This upper half of a toy car's body shuts the drive's shafts into the floor. Datum: middle of the front axle, x left, y rearward, z up from the seam. At z 0 lie 2.0 mm axles at y 0 and 44, a 2.0 mm gear shaft at y 10.4, x −12.4 to 7.6, and a 6 × 15 mm motor behind y 20. A gear of 8.3 mm radius turns on the front axle at x −9.5 to −7.5; another, of up to 6.9 mm radius, floats on the gear shaft at x −10.2 to 4.3, between two ribs. The floor offers 2.1 mm sockets at x ±12.6, y −5 and 50.5, and catch windows 2 mm down in rib faces at x ±12.6, y 5.2 and 38.2. Its two open saddles, at y 23.5 and 31.5, carry the motor. Wheel flanges turn at x ±17.5 and ±18.2. A driver's head has 2.0 mm pegs at x ±2.4, y 15.6. A 20.4 mm cap hooks into the tail once the motor is through. Children close it by hand; 100,000 a year.

Catches, ribs and a styled skin in one piece, at 100,000 a year, mean injection moulding. ABS takes the flexing of the catches. I part the mould at the seam, so the shaft slots, the ribs and the 2.0 mm pegs draw straight; only the catches' necks need two slides. The wall is 1.2 mm, relieved to a radius of 8.6 mm round the axle gear.

Each catch is an arm with a 0.6 mm barb. The barb's back slopes, so it draws the seam shut and still lets go to a firm pull. A fork hangs from the back, its prongs 5.9 mm apart, and holds the 6 mm motor while the shell lies upside down. The tail's window is 6.5 mm wide below, for the motor, and 5.1 mm above, for the cap's hooks, which catch on two ribs behind it. The helmet's holes have three crush ribs each, so the pegs grip without a tight tolerance.

The part in build123d (millimetres):

```python
"""Shell."""

import math
from functools import cache
from build123d import *

WHEELBASE = 44
WALL = 1.2
SEAM_GAP = 0.15  # the shell stands on its posts, which leaves a fine line
DRAFT = 1.2
RIB, RIB_DRAFT = 1, 0.6  # thickness at the free edge
FRONT_HALF, FRONT_R, FRONT_WAIST, FRONT_BLEND = 17, 11, 9.2, 7  # axle housing: half width, end and middle radius, blend
REAR_HALF, REAR_R, REAR_WAIST, REAR_BLEND = 17.7, 12.8, 9.5, 2
FLANK = [(0, 5.5), (5, 5.1), (10, 3.7), (14, 1.6), (17, 0), (20, -1.2)]  # x, and how far the front housing swells rearward
FLANK_RISE = 0.1  # the share of that by which its top swells
SIDE_HALF, SIDE_FLARE, SIDE_LEAN = 9.8, 0.025, 0.035  # side walls: half width, its gain a mm rearward and its loss a mm upward
TAIL_Y, TAIL_Z, TAIL_R, TAIL_TILT = 43.6, 22.3, 10.1, 23  # the round end face of the tail
RIDGE = [(-6.9, -3), (-6.5, 4.5), (-2.7, 10.1), (4.2, 15.2), (20, 24.1)]  # the back's middle line (y, z), up to that face
STERN = (50.6, -3)  # foot of the tail's rear wall
BADGE_Y, BADGE_Z, BADGE_R, BADGE_TILT, BADGE_BLEND = -1.7, 9.45, 6.3, 38, 0.6  # round recess in the nose
COCKPIT_SILL = [(1.5, 16.5), (11.3, 12.6), (19.3, 15.4), (20.6, 28)]  # the rim as seen from the side (y, z)
COCKPIT_FLOOR, COCKPIT_HALF, COCKPIT_FRONT, COCKPIT_REAR = 12, 7.7, 7.4, 19.3
EDGE_R = 0.4  # on the cockpit's rim and round the tail's end
PEG_X, PEG_Y = 12.6, (-5, 50.5)
PEGS = [(side * PEG_X, y) for y in PEG_Y for side in (1, -1)]
PEG_D = 2
PEG_L = 3
POST_D = 2.8
CATCH_Y, CATCH_W, CATCH_T, CATCH_DEPTH, CATCH_TIP, BARB = (5.2, 38.2), 3, 1, 2, 2, 0.6
BARB_BACK, CATCH_PRELOAD = 55, 0.1  # the barb's back slopes and stays sprung against its window: it draws the seam shut, and lets go to a firm pull
SHELL_RIBS = [(PEG_Y[0], 2.2), (41.8, PEG_Y[1])]  # the axles' ribs, from y to y
GRIP = 0.1  # on the diameter: the crush ribs and the fork's prongs stand so far into what they hold
CRUSH_W, CRUSH_H = 0.4, 0.3  # a crush rib's width and height
PLAY = 0.15  # behind a hook, and beside what only locates
LEAD_IN = 0.3
SHAFT_D = 2
SHAFT_PLAY = 0.2
SPINDLE_L = 20
BEARING_X, SIDE_PLAY = 13.1, 0.3  # the axles' ribs; play of each hub against them
CATCH_X = BEARING_X - RIB / 2 - 0.08  # the catches' outer face
MODULE = 0.5
HUB_TEETH = 10
GEAR_TEETH = 32
GEAR_TIP = 8.3
SPINDLE_Y = MODULE * (HUB_TEETH + GEAR_TEETH) / 2 - SHAFT_PLAY / 2  # under load the plays open it to the true centre distance
GEAR_X = -9.5
GEAR_FACE = 2
GEAR_ROOM = 0.3
CROWN_BACK_X = 4
HUB_END_X = -9.9
THRUST_L = 0.3
THRUST_X = CROWN_BACK_X + THRUST_L
SPINDLE_RIBS = [HUB_END_X - THRUST_L - PLAY - RIB / 2, THRUST_X + 0.1 + RIB / 2]
SPINDLE_X = -12.4  # the short shaft's right end
SPINDLE_STOPS = [SPINDLE_X - SHAFT_PLAY - RIB / 2, SPINDLE_X + SPINDLE_L + SHAFT_PLAY + RIB / 2]
MOTOR_D = 6
MOTOR_NOSE_D = 2.2
MOTOR_Y = 20  # front face
CRADLE_W = 8.4
CRADLE_PLAY = 0.1
MOTOR_STOP_W = 5
FORK_RIB_Y, PRONG_ROOT, PRONG_TIP, KEEPER_W = 27.5, 4.5, -1.2, 2  # the shell's fork, which grips the motor
HELMET_Y = 15.6
HELMET_PEG_PITCH = 4.8
WINDOW_TOP = 2.7
WINDOW_STEP = -1.1
WINDOW_BOTTOM = -8
WINDOW_W, MOTOR_PASS = 5.1, 6.5  # the window's narrow part takes the hooks, its wide part lets the motor through
HOOK_L = 7
TAIL = Plane((0, TAIL_Y, TAIL_Z), x_dir=(-1, 0, 0), z_dir=Vector(0, 1, 0).rotate(Axis.X, TAIL_TILT))
ON_BASE = (Align.CENTER, Align.CENTER, Align.MIN)
HANGING = (Align.CENTER, Align.CENTER, Align.MAX)
FROM_EDGE = (Align.CENTER, Align.MIN)


def tan(degrees):
    return math.tan(math.radians(degrees))


def front_housing(wall, rise=0):
    """Waisted barrel round the front axle, which swells rearward toward the middle."""
    turns = [math.radians(a) for a in range(-90, 270, 15)]
    sections = []
    for x, swell in [(-x, swell) for x, swell in FLANK[:0:-1]] + FLANK:
        r = FRONT_WAIST + (FRONT_R - FRONT_WAIST) * (x / FRONT_HALF) ** 2 - wall
        points = [(x, r * math.cos(t) + swell * max(math.cos(t), 0) ** 2, r * math.sin(t) + rise * swell * max(math.sin(t), 0) ** 4) for t in turns]
        sections.append(Wire([Edge.make_spline(points, periodic=True, parameters=list(range(len(points) + 1)))]))
    return Solid.make_loft(sections)


def rear_housing(wall):
    """Waisted barrel round the rear axle."""
    half = REAR_HALF + 1
    end = REAR_WAIST + (REAR_R - REAR_WAIST) * (half / REAR_HALF) ** 2 - wall
    with BuildPart() as housing:
        with BuildSketch(Plane.XZ.offset(-WHEELBASE)):
            with BuildLine():
                waist = ThreePointArc((-half, -end), (0, wall - REAR_WAIST), (half, -end))
                Polyline(waist @ 1, (half, 0), (-half, 0), waist @ 0)
            make_face()
        revolve(axis=Axis((0, WHEELBASE, 0), (1, 0, 0)))
    return housing.part


def hump(wall):
    """Nose and tail: a fan of ovals from the long plan at the seam up to the round end face."""
    top, bottom = (TAIL.from_local_coords((0, way * TAIL_R, 0)) for way in (1, -1))
    ridge, foot = Edge.make_spline([*((0, *p) for p in RIDGE), top]), Vector(0, *STERN)
    sections = []
    for u in (k / 16 for k in range(17)):
        front, rear = ridge @ u, foot + (bottom - foot) * u * (1.6 - 0.6 * u)
        way = (rear - front).normalized()
        nose, stern = 2 + 13 * (1 - u) ** 2.6, 2 + ((rear - front).Y - (bottom - top).Y) / 2.3  # fullness; 2 is an ellipse
        front, rear = front + way * (wall / way.cross(ridge % u).length), rear - way * (wall / way.Y)
        points = []
        for c in (math.cos(math.radians(a)) for a in range(0, 181, 10)):
            p = (front + rear) / 2 + (rear - front) / 2 * c
            half = SIDE_HALF + SIDE_FLARE * p.Y - SIDE_LEAN * p.Z - wall
            points.append(p + Vector(half * math.sqrt(1 - abs(c) ** (stern if c > 0 else nose)), 0, 0))
        ends = [Vector(points[1].X, 0, 0), Vector(-points[-2].X, 0, 0)]
        sections.append(Edge.make_spline(points, ends, parameters=list(range(len(points))), scale=False))
    side = Shell.make_loft([Wire([s]) for s in sections]).face()
    caps = [Face(Wire([s, s.mirror(Plane.YZ)])) for s in (sections[0], sections[-1])]
    return Solid(Shell([side, side.mirror(Plane.YZ), *caps]))


@cache
def skin(middle, wall, rise=0):
    """The middle body blended into both housings, from 1 below the seam upward; wall gives the room inside."""
    under = Plane.XY.offset(-1)
    with BuildPart() as body:
        add(middle(wall).split(under))
        for housing, blend in ((front_housing(wall, rise), FRONT_BLEND), (rear_housing(wall), REAR_BLEND)):
            add(housing.split(under))
            fillet([e for e in body.edges(Select.NEW) if e.center().Z > 0], blend + wall)
    return body.part


def trim(base):
    """What stays of a skin: all above base, out to the housings' open ends, which lean 1 degree."""
    with BuildPart() as room:
        for half, y in ((FRONT_HALF, -WHEELBASE / 2), (REAR_HALF, WHEELBASE / 2)):
            with BuildSketch(Plane.XZ.offset(-y)):
                with Locations((0, base)):
                    Trapezoid(2 * half, 40, 89, align=FROM_EDGE)
            extrude(amount=-WHEELBASE)
    return room.part


def rib(x, y, wide, long, edge=0, deep=13):
    """A rib or wall that is wide x long at its free edge, and thickens toward its root at +z."""
    grow = 2 * deep * tan(RIB_DRAFT)
    with BuildPart() as wall:
        with BuildSketch(Plane.XY.offset(edge + deep)):
            with Locations((x, y)):
                Rectangle(wide + grow, long + grow)
        extrude(amount=-deep, taper=RIB_DRAFT)
    return wall.part


def ribbed_hole(peg_d, depth):
    """The room of a hole down from z = 0 that clears its peg but for three crush ribs, behind a lead-in"""
    tip = (peg_d - GRIP) / 2
    with BuildPart() as hole:
        with BuildSketch():
            Circle(tip + CRUSH_H)
            with PolarLocations(tip, 3, 90):
                SlotOverall(1, CRUSH_W, align=(Align.MIN, Align.CENTER), mode=Mode.SUBTRACT)
        extrude(amount=-depth)
        Cone(tip - 0.05, tip + CRUSH_H - 0.05, 0.5, align=HANGING)
    return hole.part


def half_shell_fittings(post_d, spans):
    """What shell and floor have alike, z from the seam: the ribs that carry the three shafts, the stop in front of the motor, and four posts."""
    with BuildPart() as fittings:
        add([rib(side * BEARING_X, (start + end) / 2, RIB, end - start) for start, end in spans for side in (1, -1)])
        add([rib(x, SPINDLE_Y, RIB, 4.6) for x in SPINDLE_RIBS])
        add([rib(x, SPINDLE_Y, RIB, 2.6) for x in SPINDLE_STOPS])
        add(rib(0, MOTOR_Y - 0.05 - RIB / 2, MOTOR_STOP_W, RIB, deep=11.5))
        with Locations(Plane.XZ.offset(-MOTOR_Y)):
            Cylinder(MOTOR_NOSE_D / 2 + PLAY, 3, mode=Mode.SUBTRACT)
        with Locations(*PEGS):
            Cone(post_d / 2, post_d / 2 + 12 * tan(DRAFT), 12, align=ON_BASE)
        with BuildSketch(Plane.YZ):
            with Locations((0, 0), (WHEELBASE, 0)):
                Circle((SHAFT_D + SHAFT_PLAY) / 2)
        extrude(amount=REAR_HALF, both=True, mode=Mode.SUBTRACT)
        with Locations(Plane.YZ.offset(SPINDLE_X) * Pos(SPINDLE_Y, 0)):
            Cylinder((SHAFT_D + SHAFT_PLAY / 2) / 2, SPINDLE_L, align=ON_BASE, mode=Mode.SUBTRACT)
    return fittings.part


def gear_room():
    """Relief for the axle gear in the narrow part of the front housing"""
    side = GEAR_ROOM + SIDE_PLAY
    with BuildPart() as relief:
        with Locations(Plane.YZ.offset(GEAR_X - side)):
            Cylinder(GEAR_TIP + GEAR_ROOM, GEAR_FACE + 2 * side, align=ON_BASE)
    return relief.part


def hollows(wall):
    """The helmet's well and the nose recess, grown by wall."""
    with BuildPart() as cut:
        with BuildSketch(Plane.XY.offset(COCKPIT_FLOOR - wall)) as well:
            with Locations((0, COCKPIT_FRONT - wall)):
                Rectangle(2 * (COCKPIT_HALF + wall), COCKPIT_REAR - COCKPIT_FRONT + 2 * wall, align=FROM_EDGE)
            fillet(well.vertices().group_by(Axis.Y)[0], 6.4 + wall)
            fillet(well.vertices().group_by(Axis.Y)[-1], 2 + wall)
        extrude(amount=12, taper=-2)
        with Locations(Pos(0, BADGE_Y, BADGE_Z) * Rot(BADGE_TILT, 0, 0) * Pos(0, 0, -wall)):
            Cone(BADGE_R + wall / 2, BADGE_R + wall / 2 + 4 * tan(BADGE_TILT), 4, align=ON_BASE)
    return cut.part


@cache
def shell_room(wall):
    """All that lies deeper than wall under the shell's outside."""
    with BuildPart() as room:
        add(skin(hump, wall, FLANK_RISE))
        if wall:
            with Locations(TAIL.offset(-wall)):
                Cylinder(TAIL_R + 0.5, 2 * wall, align=ON_BASE, mode=Mode.SUBTRACT)
        else:
            fillet(room.faces().filter_by(TAIL).edges(), EDGE_R)
        with BuildSketch(Plane.YZ) as sill:
            Polygon(*COCKPIT_SILL, (COCKPIT_SILL[0][0], COCKPIT_SILL[-1][1]), align=None)
            fillet(sill.vertices().sort_by(Axis.Y)[0], 4)
            fillet(sill.vertices().sort_by_distance((*COCKPIT_SILL[2], 0))[0], 3)
            if wall:
                offset(amount=wall)
        extrude(amount=FRONT_HALF, both=True, mode=Mode.SUBTRACT)
        if not wall:
            fillet(room.edges(Select.NEW), EDGE_R)
        add(hollows(wall), mode=Mode.SUBTRACT)
        if not wall:
            fillet(room.edges(Select.NEW).filter_by_position(Axis.Y, BADGE_Y - BADGE_R, BADGE_Y + BADGE_R), BADGE_BLEND)
    return room.part


def tail_window():
    with BuildPart() as window:
        with BuildSketch(TAIL.offset(1)):
            with Locations((0, WINDOW_BOTTOM)):
                Rectangle(WINDOW_W, WINDOW_TOP - WINDOW_BOTTOM, align=FROM_EDGE)
                Rectangle(MOTOR_PASS, WINDOW_STEP - WINDOW_BOTTOM, align=FROM_EDGE)
        extrude(amount=-1 - WALL - 0.05)
    return window.part


def hook_cheeks():
    """Two ribs behind the tail's window, on whose far edges, toward the car's front, the cap's hooks catch"""
    low = [TAIL.from_local_coords((0, WINDOW_STEP, z)) for z in (-WALL / 2, PLAY - HOOK_L)]
    high = [TAIL.from_local_coords((0, TAIL_R + 2, z)) for z in (PLAY - HOOK_L, -WALL / 2)]
    with BuildPart() as cheeks:
        with BuildSketch(Plane.YZ):
            Polygon(*[(p.Y, p.Z) for p in low + high], align=None)
        extrude(amount=TAIL_R, both=True)
        edge = low[1].Z
        add([rib(side * (WINDOW_W / 2 + 0.1 + RIB / 2), TAIL_Y - HOOK_L, RIB, 2 * TAIL_R, edge, 15) for side in (1, -1)], mode=Mode.INTERSECT)
    return cheeks.part


def at_catches(inner):
    """Four cuts across the catches, from a line (x, z) on the car's left, and from its mirror image, outward."""
    with BuildPart() as cuts:
        for y in CATCH_Y:
            with BuildSketch(Plane.XZ.offset(-y)):
                Polygon(*inner, *[(2 * REAR_HALF, z) for _, z in (inner[-1], inner[0])], align=None)
                mirror(about=Plane.YZ)
            extrude(amount=CATCH_W / 2 + 2 * PLAY, both=True)
    return cuts.part


def catch_necks():
    """The arms' outer faces, down to and along the barbs' sloping backs."""
    window_edge = BEARING_X - RIB / 2 - CATCH_DEPTH * tan(RIB_DRAFT)
    knee, out = (window_edge + CATCH_PRELOAD - CATCH_X) / tan(BARB_BACK) - CATCH_DEPTH, BARB + 0.1
    return at_catches([(CATCH_X, SEAM_GAP), (CATCH_X, knee), (CATCH_X + out, knee - out / tan(BARB_BACK))])


def catches():
    """Arms that hang from the shell just inside the floor's ribs, with a ramp under each barb"""
    tip = -CATCH_DEPTH - CATCH_TIP
    with BuildPart() as arms:
        add([rib(side * (CATCH_X + (BARB - CATCH_T) / 2), y, CATCH_T + BARB, CATCH_W, tip) for y in CATCH_Y for side in (1, -1)])
        add([catch_necks(), at_catches([(CATCH_X + BARB + 0.1, -CATCH_DEPTH - 0.5), (CATCH_X - 0.2, tip)])], mode=Mode.SUBTRACT)
    return arms.part


def motor_fork():
    """A rib that hangs from the back: two springy prongs grip the motor, and a keeper between them holds it in the floor's saddles"""
    prong, keeper = (MOTOR_D - GRIP) / 2, (MOTOR_D + CRADLE_PLAY) / 2
    lean = PRONG_ROOT * tan(RIB_DRAFT)
    with BuildPart() as fork:
        add(rib(0, FORK_RIB_Y, CRADLE_W, RIB - 0.1, PRONG_TIP, 29))
        with BuildSketch(Plane.XZ.offset(-FORK_RIB_Y)):
            Polygon((0, PRONG_TIP), (prong + LEAD_IN, PRONG_TIP), (prong, PRONG_TIP + 2 * LEAD_IN), (prong - lean, PRONG_ROOT),
                    (KEEPER_W / 2 + lean, PRONG_ROOT), (KEEPER_W / 2, keeper), (0, keeper), align=None)
            mirror(about=Plane.YZ)
        extrude(amount=RIB, both=True, mode=Mode.SUBTRACT)
    return fork.part


with BuildPart() as room:
    add(shell_room(WALL))
    add(gear_room())
    add(half_shell_fittings(POST_D, SHELL_RIBS), mode=Mode.SUBTRACT)
    add(catches(), mode=Mode.SUBTRACT)
    add(hook_cheeks(), mode=Mode.SUBTRACT)
    add(motor_fork(), mode=Mode.SUBTRACT)
with BuildPart() as shell:
    add(shell_room(0))
    add(trim(SEAM_GAP), mode=Mode.INTERSECT)
    add(room.part, mode=Mode.SUBTRACT)
    add(tail_window(), mode=Mode.SUBTRACT)
    with Locations((0, HELMET_Y, COCKPIT_FLOOR)):
        with GridLocations(HELMET_PEG_PITCH, 0, 2, 1):
            add(ribbed_hole(PEG_D, WALL + 0.1), mode=Mode.SUBTRACT)
    with Locations(*PEGS):
        Cylinder(POST_D / 2 - 0.1, 2 * SEAM_GAP, align=ON_BASE)
        Cylinder(PEG_D / 2, PEG_L, align=HANGING)
    chamfer(shell.edges(Select.LAST).group_by(Axis.Z)[0], LEAD_IN)
    for hanging in (catches(), motor_fork()):
        add(hanging.split(Plane.XY.offset(2 * SEAM_GAP), Keep.BOTTOM))

result = shell.part
```
